At each end of its swing, the upper arm of a small robot must land on something soft in the floor of the shoulder's fork. One part is to serve both places. From the swing axis, x is forward and z is up.

- Front seat: flat at z = −130, its inner end wall at x = 59, open to the front. Two M5 threads at x = 66, y = ±20.
- Rear seat: flat at z = −148, end wall at x = −57, open to the rear. Threads at x = −64, y = ±20.
- Both seats are 60.4 mm wide, with 6.5 mm corners.
- In front the arm arrives near x = 76, z = −112, pushing inward and 52° below level with 3.1 kN. At the rear it arrives near x = −70, z = −127, pushing steeply down with 3.7 kN.
- From first touch the arm has about 7 mm before it meets metal, and must stop within that.
- Renewed after a crash, from above.
- 1,000 a year.

A block that stops the arm within 7 mm at 3.7 kN and springs back calls for a hard elastomer. I use polyurethane rubber of 95 Shore A, compression moulded.

The block is 22 × 60 mm and 21 mm high. That height brings its top to z = −109 in front and −127 at the rear, where the arm arrives. The arm doesn't press on the whole block but on its rounded outer edge. With a modulus of about 45 MPa, the rubber flattens there to a strip some 8 mm wide, so 3.7 kN makes 3,700 / (8 × 60) = 7.7 MPa. Even if that strip alone carried the push down to the base, it would give 7.7 / 45 × 21 = 3.6 mm, within the 7 mm.

In front the arm comes in at a slant over the outer edge. A sharp edge would take the whole blow and tear, so it is rounded to 12 mm. The rear pad is the same piece turned round.

Two M5 button heads bear 7 mm above the base. Their tops are at 9.8 mm, so 11 mm of rubber stands above them and the 7 mm stroke doesn't reach metal. The corners match the seat's 6.5 mm, and sides and holes taper 1° to leave the mould.

CAD program (build123d, mm):

```python
"""Stop pad.

The origin is the middle of its base, with z up and x toward the rounded outer end.
From the swing axis that point lies at x = 70, z = -130 in front, and at x = -68, z = -148 at the rear, where the pad is turned round.
"""

import math
from functools import cache
from build123d import *

def corners(u0, v0, u1, v1):
    return [(u0, v0), (u1, v0), (u1, v1), (u0, v1)]


def oblong(u0, v0, u1, v1, r):
    """Outline of a rectangle with round corners."""
    return [(u, v, r) for u, v in corners(u0 + r, v0 + r, u1 - r, v1 - r)]


PAD_L, PAD_W, PAD_H, PAD_ROUND = 22, 60, 21, 12  # length, width and height, and radius of the outer top edge
PAD_SEAT, PAD_SCREWS = 7, [(-4, -20), (-4, 20)]
SIDES = {"+X": (1, 0, 0), "-X": (-1, 0, 0), "+Y": (0, 1, 0), "-Y": (0, -1, 0), "+Z": (0, 0, 1), "-Z": (0, 0, -1)}


def spot(side, at, level):
    """The point at a level of a side; at holds its two other coordinates."""
    place = list(at)
    place.insert("XYZ".index(side[1]), level if side[0] == "+" else -level)
    return Vector(*place)


def drawing_plane(side, level):
    """The plane on which the outlines of a side are drawn."""
    plane = {"X": Plane.YZ, "Y": Plane.XZ, "Z": Plane.XY}[side[1]]
    return Plane(spot(side, (0, 0), level), plane.x_dir, plane.z_dir)


def flank_normals(a, b):
    """The outward directions in which the flank from round a to round b touches them."""
    span = Vector(*b[:2]) - Vector(*a[:2])
    along, flank = span.normalized(), a[3] if len(a) > 3 else 0
    out = Vector(along.Y, -along.X)
    if not flank:
        lean = (a[2] - b[2]) / span.length
        return [along * lean + out * math.sqrt(1 - lean**2)] * 2
    to_a, to_b = flank - a[2], flank - b[2]
    run = (to_a**2 - to_b**2 + span.length**2) / (2 * span.length)
    centre = along * run - out * math.copysign(math.sqrt(to_a**2 - run**2), flank)
    return [centre / -to_a, (span - centre) / to_b]


def outline(rounds, inset=0):
    """The face inside an outline, drawn in by inset."""
    if len(rounds) == 1:
        return Face(Wire.make_circle(rounds[0][2] - inset, Plane((*rounds[0][:2], 0))))
    pairs = list(zip(rounds, rounds[1:] + rounds[:1]))
    normals, edges = [flank_normals(a, b) for a, b in pairs], []
    for k, (a, b) in enumerate(pairs):
        coming, (leaving, arriving) = normals[k - 1][1], normals[k]
        start, corner = (Vector(*a[:2]) + n * (a[2] - inset) for n in (coming, leaving))
        end = Vector(*b[:2]) + arriving * (b[2] - inset)
        edges.append(Edge.make_tangent_arc(start, (-coming.Y, coming.X), corner))
        edges.append(Edge.make_tangent_arc(corner, (-leaving.Y, leaving.X), end) if len(a) > 3 else Edge.make_line(corner, end))
    return Face(Wire(edges))


def prism(rounds, side, start, end, inset=0, draft=0, edge=0):
    """An outline drawn from one level of a side to another; it narrows by draft, and edge rounds its far end."""
    way = Vector(SIDES[side]) * math.copysign(1, end - start)
    face = drawing_plane(side, start) * outline(rounds, inset)
    with BuildPart() as body:
        extrude(face if face.normal_at().dot(way) > 0 else -face, abs(end - start), taper=draft)
        if edge:
            fillet(body.faces().sort_by(Axis((0, 0, 0), way))[-1].edges(), edge)
    return body.part


def rod(d, side, start, end, at=(0, 0), draft=0):
    """A round body from one level of a side to another."""
    plane = Plane(spot(side, at, start), z_dir=Vector(SIDES[side]) * (end - start))
    length = abs(end - start)
    if draft:
        return Solid.make_cone(d / 2, d / 2 - length * math.tan(math.radians(draft)), length, plane)
    return Solid.make_cylinder(d / 2, length, plane)


@cache
def make_stop_pad():
    """The arm lands on its rounded edge."""
    with BuildPart() as pad:
        add(prism(oblong(-PAD_L / 2, -PAD_W / 2, PAD_L / 2, PAD_W / 2, 6.5), "+Z", 0, PAD_H, draft=1))
        with BuildSketch(Plane.XZ) as side:
            Polygon(*corners(-PAD_L, 0, PAD_L / 2, PAD_H), align=None)
            fillet(side.vertices().sort_by(Axis((0, 0, 0), (1, 1, 0)))[-1], PAD_ROUND)
        extrude(amount=PAD_W, both=True, mode=Mode.INTERSECT)
        add([rod(d, "+Z", PAD_H, floor, at, 1) for at in PAD_SCREWS for d, floor in ((11, PAD_SEAT), (6, 0))], mode=Mode.SUBTRACT)
    return pad.part


result = make_stop_pad()
```
